- One of two blades of a drone's propeller that turns anticlockwise, seen from above. It swings on a pivot, so that it folds by hand and flies out straight.
- Datum: the pivot's axis, 32 mm from the rotor's. The propeller is 762 mm across.
- Pivot: a bronze bush, 10 mm outside and 8 mm long, is glued into the blade.
- Hub: two plates 10.5 mm apart, with a 1 mm washer on each side of the blade. A spacer 35 mm across stands on the rotor's axis; the blade must swing 90° both ways past it.
- Thrust per blade: 30 N at 2,800 rpm in hover, 73.5 N at 4,400 rpm.
- The two blades of a propeller must weigh the same.
- Sun, pesticide mist, grit.
- 8,000 a year.

A twisted, tapered aerofoil in these numbers is a moulding. PA6 with 30% glass gives the stiffness and comes from the mould ready to use; blades are then weighed and paired.

The root is a disc 28 mm across and 8.5 mm thick. It fills the hub between the washers and clears the spacer by 0.5 mm, so the blade swings about 100° each way. Pockets 2.5 mm deep on both sides keep the disc from being one thick lump. The eye is 10.1 mm, for the glued bush.

The blade is 349 mm long. Its chord is widest, 70 mm, at 125 mm from the pivot, where it is pitched at 19°; the tip has 9°. Thickness falls from 6 mm to 1.6 mm.

The blade rises by about 13 mm towards its tip, so that centrifugal pull bends it down against the thrust. The root runs into the aerofoil without a step, where the neck carries an estimated 21 MPa at full speed, still to be tested.

CAD program (CadQuery, mm):

```python
"""Blade CCW."""

import math
import cadquery as cq

PROPELLER_D = 762
PIN_D = 6
PIVOT_R = 32
ROOT_D = 28
ROOT_T = 8.5
EYE_BUSH = (PIN_D, 10, 8)
BLEND_FROM, BLEND_KNEE, BLEND_TO, BLEND_T, BLEND_R = 12.4, 15.5, 28, 5.2, 6  # the root's faces run out into the blade without a step
BLADE_L = PROPELLER_D / 2 - PIVOT_R
BLADE_ROWS = ((8, 13, -0.5, -13, -0.5, 6, 3), (30, 15, 1.5, -17, -1.5, 6, 2), (60, 18, 6, -26, -5.5, 5.2, 1.2), (95, 21, 10, -38, -9.5, 4.5, 0.9), (125, 22, 12.5, -44, -10.5, 4.4, 0.9),
              (160, 21, 13.5, -40, -5, 4, 0.9), (220, 18, 14, -30, 2.5, 3.4, 0.9), (280, 14, 14.5, -21, 7.5, 2.7, 0.9), (325, 10, 14.5, -15, 10.5, 2.1, 0.9), (BLADE_L, 1, 14.5, -12, 12.5, 1.6, 0.9))


def blade(hand):
    """A blade along +x from its pivot. hand 1 turns anticlockwise, seen from above. Blades are paired within 0.1 g, and each propeller is balanced on a mandrel."""
    sections = []
    for x, lead_y, lead_z, trail_y, trail_z, thick, edge in BLADE_ROWS:
        def at(share, lift):
            return hand * (lead_y + share * (trail_y - lead_y)), lead_z + share * (trail_z - lead_z) + lift
        land, rest = edge / 2, thick - edge
        back = [at(0.1, land + 0.48 * rest), at(0.33, land + 0.7 * rest), at(0.68, land + 0.46 * rest), at(1, land)]
        face = [at(0.68, -land - 0.16 * rest), at(0.33, -land - 0.3 * rest), at(0.1, -land - 0.24 * rest), at(0, -land)]
        section = (
            cq.Workplane("YZ", origin=(x, 0, 0))
            .moveTo(*at(0, land))
            .spline(back, includeCurrent=True)
            .lineTo(*at(1, -land))
            .spline(face, includeCurrent=True)
            .close()
        )
        sections.append(section.val())
    part = cq.Workplane(obj=cq.Solid.makeLoft(sections))

    block = (
        cq.Workplane("XY")
        .moveTo(0, ROOT_D / 2)
        .threePointArc((-ROOT_D / 2, 0), (0, -ROOT_D / 2))
        .lineTo(BLEND_FROM, -ROOT_D / 2)
        .lineTo(BLEND_TO, -10)
        .lineTo(BLEND_TO, 10)
        .lineTo(BLEND_FROM, ROOT_D / 2)
        .close()
        .extrude(ROOT_T / 2, both=True, taper=1)
    )
    blend = (
        cq.Workplane("XZ")
        .moveTo(0, -ROOT_T / 2)
        .lineTo(0, ROOT_T / 2)
        .lineTo(BLEND_FROM, ROOT_T / 2)
        .radiusArc((BLEND_KNEE, BLEND_T / 2), -BLEND_R)
        .lineTo(BLEND_TO, 0.4)
        .lineTo(BLEND_TO, -0.4)
        .lineTo(BLEND_KNEE, -BLEND_T / 2)
        .radiusArc((BLEND_FROM, -ROOT_T / 2), -BLEND_R)
        .close()
        .revolve(360, (0, 0, 0), (0, 1, 0))
    )
    part = part.union(block.intersect(blend))

    # cored out from both sides
    outer, inner = ROOT_D / 2 - 2.6, EYE_BUSH[1] / 2 + 2.6
    draft = 2.5 * math.tan(math.radians(3))
    pocket = (
        cq.Workplane("XZ")
        .polyline([(inner, ROOT_T / 2), (outer, ROOT_T / 2), (outer - draft, ROOT_T / 2 - 2.5), (inner + draft, ROOT_T / 2 - 2.5)])
        .close()
        .revolve(360, (0, 0, 0), (0, 1, 0))
    )
    bore = cq.Workplane("XY").circle(EYE_BUSH[1] / 2 + 0.05).extrude(ROOT_T, both=True)
    return part.cut(pocket).cut(pocket.mirror("XY")).cut(bore)


result = blade(1)
```
